- Closes the belly bay of a foam model aircraft; carries a hatch and a circuit board.
- Datum: front end, centre line, outer face. Room 136 mm long; about 24.8 mm wide at the rear, 19 mm ahead of x = 58.
- Hatch: pins 1.4 mm in diameter, 10.8 mm over their ends, at x = 9 on the outer face. It is 8 mm wide to x = 11.7, then 12 mm, and latches behind an edge at x = 66.
- Hard landing: 6 N on the pins, 2.5 N on that edge.
- Board: 0.8 mm thick, 6.2 mm up; 1.6 mm holes at (79.1, ±6.9) and (119.9, 0).
- Switch lever 2 x 1.5 mm, 2 mm travel, at x = 85.5. Lamp at (89.1, −7). Aerial 0.9 mm at x = 114.1.
- Two 1.2 mm battery wires at y = ±2.1, pulled by users near x = 73.
- Landing-gear wires, 1 mm, at (3.8, 0) and (128.5, ±1.2).
- Foam lies above it.
- 200,000 a year; no mould slides.

One piece has to hold hatch, board, wires and landing gear in place, so it is moulded in ABS: a plate 135 mm long and 1 mm thick. Rails 2.5 mm high run along both sides. They stiffen it and locate it in the foam.

The hinge bearings are troughs 1.7 mm wide, open on the inside. The hatch drops in, the foam closes them, and no slide is needed. Knuckles on the outer face carry the pins' 6 N. The opening is 12.4 mm wide and narrows to 8.4 mm at the hinge.

Three posts 5.2 mm high carry the board, with 1.2 mm pegs through its holes. Each battery wire is pressed into a 1.0 mm gap between two jaws and glued, so a pull stops there and not at the solder.

The landing-gear holes taper from 1.1 to 0.96 mm, so the 1 mm wire wedges. A sleeve holds the aerial, and openings serve lever and lamp.

The model, in build123d:

```python
"""Bay frame."""

import math
from build123d import *

SIDES = (-1, 1)
DRAFT = 1
FRAME_X = 78
FRAME_T = 1
FRAME = [(0, 5.5), (6, 9), (58, 9), (73, 12.2), (135, 12.2)]
FRAME_CORNER = 2
OPENING_FROM, OPENING_TO, OPENING_HALF = 7.8, 66, 6.2  # a finger wide
HINGE_X, NECK_TO, NECK_HALF, PIN_D, PIN_OUT, PIN_PLAY = 9, 11.5, 4.2, 1.4, 1.2, 0.3  # the opening narrows at the hinge
RAIL_HALF = 10.7
RAIL_H = 2.5
RAIL = [(NECK_TO, OPENING_HALF + FRAME_T), (59, OPENING_HALF + FRAME_T), (74, RAIL_HALF), (131, RAIL_HALF)]
POST_D = 2.8
PEG_D = 1.2
GEAR_SOCKETS, GEAR_WIRE, GEAR_BOSS_D, GEAR_BOSS_H = [(3.8, 0), (128.5, -1.2), (128.5, 1.2)], 1, 2.8, 4  # for the plug-in landing gear
JAW_X, JAW_L, JAW_PINCH = 71.5, 3.5, 0.2  # jaws that take the pull on the pigtail
CELL_LEAD_D = 1.2
BOARD_X = 154.5
BOARD_T = 0.8
BOARD_GAP = 5.2
BOARD_PEGS = [(2.6, -6.9), (2.6, 6.9), (43.4, 0)]
SUPPLY_PITCH = 4.2
SWITCH_X, LAMP_AT, AERIAL_X = 9, (12.6, 7), 37.6
LAMP_HOLE = 2
AERIAL_HOLE = 1
SLEEVE_H = 2.5
SWITCH_TRAVEL = 2
LEVER_X = 2
LEVER_Y = 1.5
LOW = (Align.CENTER, Align.CENTER, Align.MIN)


def tan(degrees):
    return math.tan(math.radians(degrees))


def frame_plan():
    with BuildSketch() as outline:
        Polygon(*[(x, -y) for x, y in FRAME], *FRAME[::-1], align=None)
        fillet(outline.vertices(), FRAME_CORNER)
    return outline.face()


def tray_plan(outside):
    """What lies between the frame's rails, from above, up to that distance beyond their outer faces."""
    with BuildSketch() as outline:
        Polygon(*[(x, -y - outside) for x, y in RAIL], *[(x, y + outside) for x, y in RAIL[::-1]], align=None)
    return outline.sketch


def hinge_trough():
    """The open bearings of the hatch's pins; the foam seat closes them from above."""
    with BuildPart() as trough:
        with BuildSketch(Plane.XZ):
            with Locations((HINGE_X, FRAME_T)):
                SlotCenterToCenter(2 * FRAME_T, PIN_D + PIN_PLAY, rotation=90)
        extrude(amount=NECK_HALF + PIN_OUT + PIN_PLAY, both=True)
    return trough.part


front, boss = BOARD_X - FRAME_X, (PIN_D + PIN_PLAY) / 2 + FRAME_T
with BuildPart() as frame:
    extrude(frame_plan(), amount=FRAME_T, dir=(0, 0, 1))
    with BuildSketch(Plane.XZ):
        with Locations((HINGE_X, 0)):
            Circle(boss)
        Rectangle(4 * HINGE_X, 4 * boss, align=(Align.CENTER, Align.MIN), mode=Mode.SUBTRACT)
    extrude(amount=NECK_HALF + PIN_OUT + PIN_PLAY + FRAME_T, both=True)  # hinge knuckles
    with Locations((OPENING_FROM - boss, 0, 0)):
        Box(4 * boss, 2 * NECK_HALF, 2 * boss, align=(Align.MIN, Align.CENTER, Align.MAX), mode=Mode.SUBTRACT)
    for start, half in ((OPENING_FROM, NECK_HALF), (NECK_TO, OPENING_HALF)):
        with Locations(((start + OPENING_TO) / 2, 0, 0)):
            Box(OPENING_TO - start, 2 * half, 4 * FRAME_T, mode=Mode.SUBTRACT)
    add(hinge_trough(), mode=Mode.SUBTRACT)

    with BuildSketch(Plane.XY.offset(FRAME_T)):  # rails stiffen it and locate it in the foam
        add(tray_plan(0))
        add(tray_plan(-FRAME_T), mode=Mode.SUBTRACT)
        with Locations(*[(JAW_X + JAW_L / 2, side * SUPPLY_PITCH / 2 + jaw * (CELL_LEAD_D - JAW_PINCH + FRAME_T) / 2) for side in SIDES for jaw in SIDES]):
            RectangleRounded(JAW_L, FRAME_T, 0.4)  # each wire of the pigtail is pressed between two jaws and glued
    extrude(amount=RAIL_H, taper=DRAFT * 0.7)
    with Locations((front + AERIAL_X, 0, FRAME_T)):  # sleeve in which the aerial is glued
        Cone(AERIAL_HOLE / 2 + FRAME_T, AERIAL_HOLE / 2 + FRAME_T - SLEEVE_H * tan(DRAFT), SLEEVE_H, align=LOW)
    with Locations(*[(front + x, y, FRAME_T) for x, y in BOARD_PEGS]):  # posts and pegs for the board
        Cone(POST_D / 2, POST_D / 2 - BOARD_GAP * tan(DRAFT), BOARD_GAP, align=LOW)
        with Locations((0, 0, BOARD_GAP)):
            Cylinder(PEG_D / 2, BOARD_T + 0.3, align=LOW)
            with Locations((0, 0, BOARD_T + 0.3)):
                Cone(PEG_D / 2, PEG_D / 2 - 0.3, 0.4, align=LOW)
    with Locations(*[(x, y, 0) for x, y in GEAR_SOCKETS]):
        Cone(GEAR_BOSS_D / 2 + 0.1, GEAR_BOSS_D / 2, FRAME_T + GEAR_BOSS_H, align=LOW)
        Cone(GEAR_WIRE / 2 + 0.05, GEAR_WIRE / 2 - 0.02, GEAR_BOSS_H, align=LOW, mode=Mode.SUBTRACT)  # the gear's wire wedges in

    with BuildSketch():  # openings for the switch, the lamp and the aerial
        with Locations((front + SWITCH_X, 0)):
            RectangleRounded(LEVER_X + SWITCH_TRAVEL + 1, LEVER_Y + 1, 0.4)
        with Locations((front + LAMP_AT[0], -LAMP_AT[1])):  # the board lies face down
            Circle(LAMP_HOLE / 2)
        with Locations((front + AERIAL_X, 0)):
            Circle(AERIAL_HOLE / 2)
    extrude(amount=FRAME_T + SLEEVE_H, mode=Mode.SUBTRACT)

result = frame.part
```
